Toothed-belt pulley for a 400 W servo motor in a robot arm. With the 52-tooth pulley that it drives, it must slow the motor 1.625 times.

From the motor's mounting face: the shaft is 14 mm across, clears its shoulder at 6 and ends at 30. From 8 onward it has a flat, 6 mm from the axis. The belt is HTD 5M, 9 wide, and its middle runs at 22. The driven pulley has a collar on the side away from the motor only, so the belt must be kept from wandering the other way here.

Peak torque is 2.7 N m, in both directions, at up to 5,300 rpm. It goes on at the bench, before the motor is fitted. Low inertia is welcome. The room is closed. 500 a year.

52/1.625 gives 32 teeth and an outside diameter of 49.8 mm. At the peak of 2.7 N m the belt pulls 2.7/0.0255 = 106 N, shared by about 14 teeth. That is light work for 7075 aluminium, which also keeps the inertia low. The blank is turned and reamed, and the grooves are milled.

The teeth are 10 mm wide, from 17 to 27 mm off the motor's face, so the 9 mm belt runs in their middle at 22. One flange, 54.8 across and 1.5 thick, stands on the motor's side. Together with the collar on the driven pulley it holds the belt both ways, and the belt still slips on from the open side.

A 26 mm hub reaches toward the motor and carries an M4 set screw, 11.5 mm off the face, that bears on the shaft's flat. The hub's 6 mm wall gives that screw its thread. The hub starts at 7, 1 mm clear of the shoulder.

The part in CadQuery (millimetres):

```python
"""Motor pulley 4."""

import math
import cadquery as cq

BELT_PITCH = 5
GROOVE_R = 1.6
GROOVE_DEPTH = 2.2
GROOVE_FLARE = 6
TOOTH_R = 0.5
MOTOR_4_X = 152
BELT_4_X = 174

teeth = 32
low = BELT_4_X - 5 - MOTOR_4_X  # z from the motor's flange
high = low + 10
start = low - 10
hub = 26
shaft = 14
edge = 0.3
d = round(teeth * BELT_PITCH / math.pi - 1.14, 1)


def polar(radius, degrees):
    return cq.Vector(radius * math.cos(math.radians(degrees)), radius * math.sin(math.radians(degrees)))


def groove():
    """A groove of an HTD 5M belt pulley, on +x."""
    floor = cq.Vector(d / 2 - GROOVE_DEPTH + GROOVE_R, 0)
    along, normal = polar(1, GROOVE_FLARE), polar(1, 90 + GROOVE_FLARE)
    foot = floor + normal * (GROOVE_R + TOOTH_R)
    reach = math.sqrt(foot.dot(along) ** 2 - foot.Length**2 + (d / 2 - TOOTH_R + 0.02) ** 2) - foot.dot(along)
    rounding = foot + along * reach

    # the ends of the straight flank and of the tooth's rounding
    flank_start = floor + normal * GROOVE_R
    flank_end = rounding - normal * TOOTH_R
    tip = rounding + rounding.normalized() * TOOTH_R

    return (
        cq.Workplane("XY", origin=(0, 0, low))
        .moveTo(floor.x - GROOVE_R, 0)
        .threePointArc(floor + polar(GROOVE_R, 135), flank_start)
        .lineTo(flank_end.x, flank_end.y)
        .tangentArcPoint(tip, relative=False)
        .lineTo(tip.x + 1, tip.y)
        .lineTo(tip.x + 1, 0)
        .mirrorX()
        .extrude(high - low)
    )


# hub, flange and toothed rim
flange = cq.Workplane("XY", origin=(0, 0, low - 1.5)).circle(d / 2 + 2.5).extrude(1.5).edges().chamfer(edge)
rim = cq.Workplane("XY", origin=(0, 0, low)).circle(d / 2).extrude(high - low)
pulley = (
    cq.Workplane("XY", origin=(0, 0, start))
    .circle(hub / 2)
    .extrude(low - 1.5 - start)
    .union(flange)
    .union(rim)
    .faces(">Z")
    .workplane(origin=(0, 0, high))
    .hole(shaft)
    .faces("<Z or >Z")
    .edges()
    .chamfer(edge)
)

# grooves
tool = groove()
for k in range(teeth):
    pulley = pulley.cut(tool.rotate((0, 0, 0), (0, 0, 1), 360 * k / teeth))

# set screw
set_screw = cq.Workplane("YZ", origin=(shaft / 2 - 1, 0, low - 5.5)).circle(4 / 2).extrude((hub - shaft) / 2 + 2)

result = pulley.cut(set_screw)
```
